This part backs the friction lining of a brake pad and carries its drag to a fixed seat. One part serves both sides of the disc.

Places are (u, v) in mm from the axle's centre; u points the way the disc drags.
- Seat: lined floor at u = 42.7, flanks 14.4 apart, centred on v = 122.5.
- Retaining pin: 6 mm, at (-43, 132). It must carry no drag in forward braking, but 1,070 N a pad in reverse.
- Lining: 64 long, from v = 101 to about 131, sintered on in a furnace, with two 7 mm studs, 3 long, at (±22, 115.5).
- Pistons push on the back at (±16.5, 115.5), 3,700 N each.
- Drag: 3,350 N along v = 119.
- A spring presses on the top edge at v = 136, round u = 0. Nothing may pass v = 142.
- Heat, salt and water. 40,000 a year.

A flat blank does all of this: S355 strip, 4 mm thick, pierced and blanked, then copper plated so that the bronze lining bonds to it in the furnace.

The drag leaves through a 14 mm tongue from v = 115.5 to 129.5, which takes in the drag's line at 119, so the plate is hardly turned. With R2 corners its end is flat over 10 mm: 3,350 / (10 x 4) = 84 MPa. The roots have R3 on the axle's side and R2 on the other.

The tongue ends at u = 42.6, 0.1 mm from the seat. The eye is 6.6 mm, so it has 0.3 mm round the pin. The tongue therefore lands first in forward braking, and the pin is loaded only in reverse. The eye's rim is 4.1 mm wide, no less than the thickness, so it punches cleanly.

Two 7 mm holes go right through for the lining's studs. With no bends or one-sided features, the same blank can be used either way up.

The model, in FreeCAD:

```python
"""Pad plate."""

import FreeCAD as App
import Part
from FreeCAD import Vector

SEAT_U = 43
SEAT_V = 122.5
BORE_V = 115.5
PAD_PIN_AT = (-43, 132)
PLATE_T = 4
EYE_D = 6.6
TONGUE_W = 14
PAD_U, PAD_BOTTOM, PAD_TOP, PAD_R = 34, 101, 136, 6
STRIP_T = 0.3
TONGUE_U, TONGUE_V = SEAT_U - STRIP_T - 0.1, (SEAT_V - TONGUE_W / 2, SEAT_V + TONGUE_W / 2)
PAD = [(-PAD_U, PAD_BOTTOM, PAD_R), (PAD_U, PAD_BOTTOM, PAD_R), (PAD_U, TONGUE_V[0], 3), (TONGUE_U, TONGUE_V[0], 2), (TONGUE_U, TONGUE_V[1], 2),
       (PAD_U, TONGUE_V[1], 2), (PAD_U, PAD_TOP, 4), (-33.5, PAD_TOP, 6), (-38, 139.4, 6), (-50.4, 139.4, 7.3), (-50.4, 124.6, 7.3), (-PAD_U, 124.6, 6)]
STUDS = [(-22, BORE_V), (22, BORE_V)]
STUD_D = 7


points = [Vector(x, y, 0) for x, y, radius in PAD]
outline = Part.makePolygon(points + points[:1])
plate = Part.Face(outline).extrude(Vector(0, 0, PLATE_T))

plate = plate.cut(Part.makeCylinder(EYE_D / 2, PLATE_T, Vector(*PAD_PIN_AT, 0)))
for x, y in STUDS:
    plate = plate.cut(Part.makeCylinder(STUD_D / 2, PLATE_T, Vector(x, y, 0)))

for x, y, radius in PAD:
    corner = Vector(x, y, PLATE_T / 2)
    edge = min(plate.Edges, key=lambda e: e.CenterOfMass.distanceToPoint(corner))
    plate = plate.makeFillet(radius, [edge])

result = plate
Part.show(result)
```
